This ring closes the front of a ball launcher's head and holds the outlet tube.

Datum: outlet axis, z = 0 at the head casting's front face, positive outward. The casting is 62 mm round. Its bore is 56.2 mm at the face and 55.7 at 10 mm depth, with M3 clearance holes at z -5, at 45° and 225°. The neck's flange, 53 mm round, runs from z -13.5 to -10.5; the head turns about it by hand. Ribs in the casting end 0.2 mm behind the flange and keep the head on its neck.

The outlet tube is 49 mm round and starts at z -9. At z 5 it has cross holes at 0° and 180° for two M5 spring plungers. Their tips stand 12 mm below their collars and must end 38 mm apart, to hold back 40 mm balls.

In the same plane spin two 97 mm tyres, centred at z 52, 67 mm off the axis. They grow 2.3 mm in radius at speed. 3,000 a year.

Concentric seats and threads in thin walls suit a piece turned from aluminium tube.

A 55.6 mm spigot enters the casting by 10 mm and is held by two M3 screws through its wall. The spigot's end stops 0.5 mm short of the neck's flange, so the head still turns. It does not keep the head on: a pull outward brings the casting's ribs against the flange's back. A pull on the casting by-passes the ring's screws; one on the outlet tube goes through the plungers, the ring and these screws to the casting. A 1 mm lip inside, with a 44 mm bore, is the tube's seat; the rest is bored to 49.06 mm.

The plungers set the outside: 38 / 2 + 12 = 31 mm radius, flush with the casting. Their M5 threads have 6.5 mm of wall, and the plungers also pin the tube in place.

The front edge is cut back from 31 to 27 mm radius over the last 6 mm. A square corner would lie 50.9 mm from the wheel's centre, and the tyre grows to 50.8. The taper stays 53.8 mm away.

The model, in CadQuery:

```python
"""Front ring. Here z runs outward from the head's pitch axis: the casting's front face, the brief's z = 0, lies at z = 72."""

import cadquery as cq

BALL_BORE = 43  # for the ITTF 40 mm ball
CARRIER_R = 31
CARRIER_END = 72
FRONT_RING_Z, FRONT_RING_END, RING_SCREW_Z, CATCH_Z = 62, 88, 67, 77
RING_SCREW_ANGLES, CATCH_ANGLES = (-135, 45), (0, 180)
OUTLET_D = 49
OUTLET_Z = 63


def radial(d, angle, z, r0, r1):
    return (
        cq.Workplane("YZ", origin=(r0, 0, z))
        .circle(d / 2)
        .extrude(r1 - r0)
        .rotate((0, 0, 0), (0, 0, 1), angle)
    )


def bored(outside, inside):
    """A turned piece from its outer and its inner profile, both with z rising."""
    return (
        cq.Workplane("XZ")
        .polyline(outside + inside[::-1])
        .close()
        .revolve(360, (0, 0, 0), (0, 1, 0))
    )


def front_ring_profiles():
    way, bore, spigot = BALL_BORE / 2 + 0.5, OUTLET_D / 2 + 0.03, CARRIER_R - 3.2
    return ([(spigot - 0.5, FRONT_RING_Z), (spigot, FRONT_RING_Z + 0.5), (spigot, CARRIER_END), (CARRIER_R, CARRIER_END), (CARRIER_R, FRONT_RING_END - 6), (CARRIER_R - 4, FRONT_RING_END)],
            [(way, FRONT_RING_Z), (way, OUTLET_Z), (bore, OUTLET_Z), (bore, FRONT_RING_END - 0.4), (bore + 0.4, FRONT_RING_END)])


ring = bored(*front_ring_profiles())
for a in RING_SCREW_ANGLES:
    ring = ring.cut(radial(3, a, RING_SCREW_Z, 20, 35))
for a in CATCH_ANGLES:
    ring = ring.cut(radial(5, a, CATCH_Z, 20, 35))

result = ring
```
